Between the worm wheel and the output gear of a small robot's drive, one double gear has to reduce 2:1 and then 1.75:1. Heights are from its lower end, in mm. The nylon worm wheel's axis is 10.5 away: a 14-tooth pinion of module 0.5 from 0 to 3.2, with a larger toothed rim of radius 5.5 above it. The nylon output gear, 28 teeth of module 0.5 and 7.5 in radius, has its axis 11.0 away and its teeth from 3.2 to 6.4. The gear must turn with a 2 mm knurled shaft that has a 3 mm shoulder at 6.4, and it floats between bearing faces at -0.2 and 6.6, the lower one 4.6 across. It runs greased at 350 rpm; a jammed drive puts 22 N on the output mesh. 200,000 are needed a year.

The ratios and centre distances give 28 teeth below and 16 above, both of module 0.5. Both mates are nylon, so I mould this gear in acetal; unlike plastics wear less on each other.

The large row is only 2.7 mm high. Its tip circle passes under both the worm wheel's rim and the output gear, which start at 3.2, so this leaves 0.5 mm. The small row fills the rest, up to 6.4. In a jam its teeth see 22/(3.2 x 0.5 x 0.25) = 55 MPa against acetal's 65 or so, a thin margin that has to be tested.

A ring groove in the underside, from radius 2.6 to 5 and 1.2 deep, keeps the large row's walls near 1.5 mm so that it shrinks evenly. It lies outside the 4.6 mm bearing face, so the gate goes on its floor and its stub touches nothing. The bore is 1.95 mm, a press fit on the knurl.

CAD program (FreeCAD, mm):

```python
"""Middle gear."""

import FreeCAD as App
import Part
from FreeCAD import Vector
from math import acos, cos, degrees, pi, radians, sin, tan

PLAY = 0.2  # play of moulded bearings
PIN_D = 2
GRIP = 0.05
MODULE, BACKLASH = 0.5, 0.08
MID_TEETH = 28
MID_PINION = 16
MID_GROOVE = (2.6, 5, 1.2)
Z_WORM = 35.4
Z_GEARS = 30.7
FACE = 3
Z_GEAR_TOP = Z_WORM + FACE / 2 + PLAY


def polar(r, angle):
    return Vector(r * cos(radians(angle)), r * sin(radians(angle)), 0)


def gear_outline(module, teeth, backlash=BACKLASH):
    """Involute teeth of 20 degrees, the first on +x."""
    pressure = radians(20)
    pitch = module * teeth / 2
    base, root, tip = pitch * cos(pressure), pitch - 1.25 * module, pitch + module

    def flank(r, side, tooth):
        roll = acos(min(base / r, 1))
        half = (pi * module / 2 - backlash) / (2 * pitch) + tan(pressure) - pressure - tan(roll) + roll
        return polar(r, 360 * tooth / teeth + side * degrees(half))

    start = max(base, root)
    radii = (start, (start + tip) / 2, tip)
    edges = []
    for tooth in range(teeth):
        rise, fall = ([flank(r, side, tooth) for r in radii] for side in (-1, 1))
        edges += [
            Part.Arc(*rise).toShape(),
            Part.LineSegment(rise[2], fall[2]).toShape(),
            Part.Arc(*fall[::-1]).toShape(),
        ]
        gap = [fall[0], flank(root, 1, tooth), flank(root, -1, tooth + 1), flank(start, -1, tooth + 1)]
        edges += [Part.LineSegment(a, b).toShape() for a, b in zip(gap, gap[1:]) if (b - a).Length > 1e-6]
    return Part.Face(Part.Wire(edges))


def make_middle_gear():
    step, (inner, outer, deep) = Z_WORM - FACE / 2 - Z_GEARS - 0.5, MID_GROOVE
    top = Z_GEAR_TOP - Z_GEARS
    wheel = gear_outline(MODULE, MID_TEETH).extrude(Vector(0, 0, step))
    pinion = gear_outline(MODULE, MID_PINION).extrude(Vector(0, 0, top - step))
    pinion.translate(Vector(0, 0, step))
    gear = wheel.fuse(pinion).removeSplitter()

    groove = Part.makeCone(outer, outer - 0.1, deep).cut(Part.makeCone(inner, inner + 0.1, deep))
    gear = gear.cut(groove)

    # Straight hole with a lead-in chamfer at the mouth.
    r, lead = (PIN_D - GRIP) / 2, 0.3
    gear = gear.cut(Part.makeCylinder(r, top))
    return gear.cut(Part.makeCone(r, r + lead, lead, Vector(0, 0, top - lead)))


result = make_middle_gear()
Part.show(result)
```
